In the robot's wrist a drive has to turn a right angle at 1 to 1, and one gear design is to serve on both shafts. Datum is the point where the axes cross. Each shaft is 35 mm and has a key 6 wide and 16 long that stands 2.5 proud. The gear's back rests on a shim ring 62 from the datum. One shaft ends 41 from it, the other 34. The housing round the gears is bored 82. A smaller pair of gears works inside this one: it fills a ball of 31 mm radius about the datum, and its 28 mm hub runs back along one of the axes. Peak torque 31 N m, 2,830 rpm, greased. 800 a year.

Size comes from the two limits. Outside, the 82 bore allows 24 teeth of module 3: pitch diameter 72, tips 75.4, about 3 mm clear. Inside, the teeth must stay off the smaller pair. A face of 13 on a cone length of 50.9 ends 38 from the datum, 7 clear of the ball. The 35 mm bore runs through to the front, where its edge comes nearest, 2.6 from the ball, and the small gear's hub turns inside it.

At the middle of the face, 31 N m makes about 1 kN. Stub teeth suit that and keep the tips low.

The gear is pressed onto its shaft, with a bore 0.015 under size and a keyway for the torque. A 52 mm hub reaches back to 62, where the shim sets the mounting distance. The hub leaves 5.7 mm over the keyway.

The teeth are milled in 16MnCr5, case hardened, and lapped with their mate, so two gears stay together as a pair.

The model, in FreeCAD:

```python
"""Large bevel."""

import math
import FreeCAD as App
import Part
from FreeCAD import Vector


class Bevel:
    def __init__(self, teeth, face, bore, hub, back):
        self.teeth, self.face, self.bore, self.hub, self.back = teeth, face, bore, hub, back


def polar(r, angle):
    return r * math.cos(math.radians(angle)), r * math.sin(math.radians(angle))


PRESS = 0.03
KEY = {15: (5, 5, 3), 35: (6, 6, 3.5), 60: (6, 6, 3.5)}  # DIN 6885 keys by shaft: width, height, depth in the shaft; shafts of 35 and 60 take a smaller one than the standard gives them
BACKLASH = 0.1
BEVEL_MODULE = 3
LARGE_BEVEL = Bevel(24, 13, 35, 52, 62)


def revolved(points):
    """A round body from its half section (r, z)."""
    section = [Vector(r, 0, z) for r, z in points]
    face = Part.Face(Part.makePolygon([*section, section[0]]))
    return face.revolve(Vector(0, 0, 0), Vector(0, 0, 1), 360)


def pressed(d):
    """The ground bore of a piece that is pressed onto a shaft of d."""
    return d - PRESS / 2


def keyway_top(d):
    return d / 2 + KEY[d][1] - KEY[d][2] + 0.3


def keyway(d, z0, z1):
    w = KEY[d][0] / 2
    return Part.makeBox(keyway_top(d), 2 * w, z1 - z0, Vector(0, -w, z0))


def half_tooth(r, pitch_r, module):
    """Half the angle that a 20 degree involute tooth covers at radius r."""
    pressure = math.radians(20)
    there = math.acos(min(pitch_r * math.cos(pressure) / r, 1))
    return math.degrees((math.pi * module / 2 - BACKLASH) / (2 * pitch_r) + math.tan(pressure) - pressure - math.tan(there) + there)


def on_cone(b, height, across_tooth=0, share=1):
    """A point of a mitre gear's tooth, from its apex: height above the pitch cone at the heel, scaled toward the toe by share."""
    r, step = BEVEL_MODULE * b.teeth / 2, height / math.sqrt(2)
    return Vector(r + step, across_tooth, step - r) * share


def cone_length(b):
    return BEVEL_MODULE * b.teeth / math.sqrt(2)


BEVEL_TIP, BEVEL_ROOT = 0.8 * BEVEL_MODULE, -BEVEL_MODULE  # stub teeth


def bevel_flank(b):
    """Root, middle and tip of one side of a tooth gap at the heel: (height, half width)."""
    r = cone_length(b)
    points = [polar(r + h, 180 / b.teeth / math.sqrt(2) - half_tooth(r + h, r, BEVEL_MODULE)) for h in (BEVEL_ROOT, 0, 1.3 * BEVEL_TIP)]
    return [(x - r, y) for x, y in points]


def bevel_blank(b):
    toe, r = 1 - b.face / cone_length(b), pressed(b.bore) / 2
    cone = [on_cone(b, height, 0, share) for height, share in ((1.6 * BEVEL_ROOT, 1), (BEVEL_TIP, 1), (BEVEL_TIP, toe), (1.2 * BEVEL_ROOT, toe))]
    return revolved([(r, -b.back + 0.5), (r + 0.5, -b.back), (b.hub / 2, -b.back), (b.hub / 2, cone[0].z), *[(p.x, p.z) for p in cone], (r, cone[-1].z)])


b = LARGE_BEVEL
origin, axis = Vector(0, 0, 0), Vector(0, 0, 1)

ends = []
for share in (0.5, 1.4):
    left, right = ([on_cone(b, h, s * w, share) for h, w in bevel_flank(b)] for s in (1, -1))
    ends.append(Part.Wire([
        Part.Arc(*left).toShape(),
        Part.LineSegment(left[-1], right[-1]).toShape(),
        Part.Arc(*right).toShape(),
        Part.LineSegment(right[0], left[0]).toShape(),
    ]))
gap = Part.makeLoft(ends, True, True)

# half a tooth round, the blank's seam falls in a gap and leaves every tooth tip whole
part = bevel_blank(b).rotated(origin, axis, 180 / b.teeth)
part = part.cut([gap.rotated(origin, axis, (k + 0.5) * 360 / b.teeth) for k in range(b.teeth)])
part = part.cut(keyway(b.bore, -b.back, 0))

result = part
Part.show(result)
```
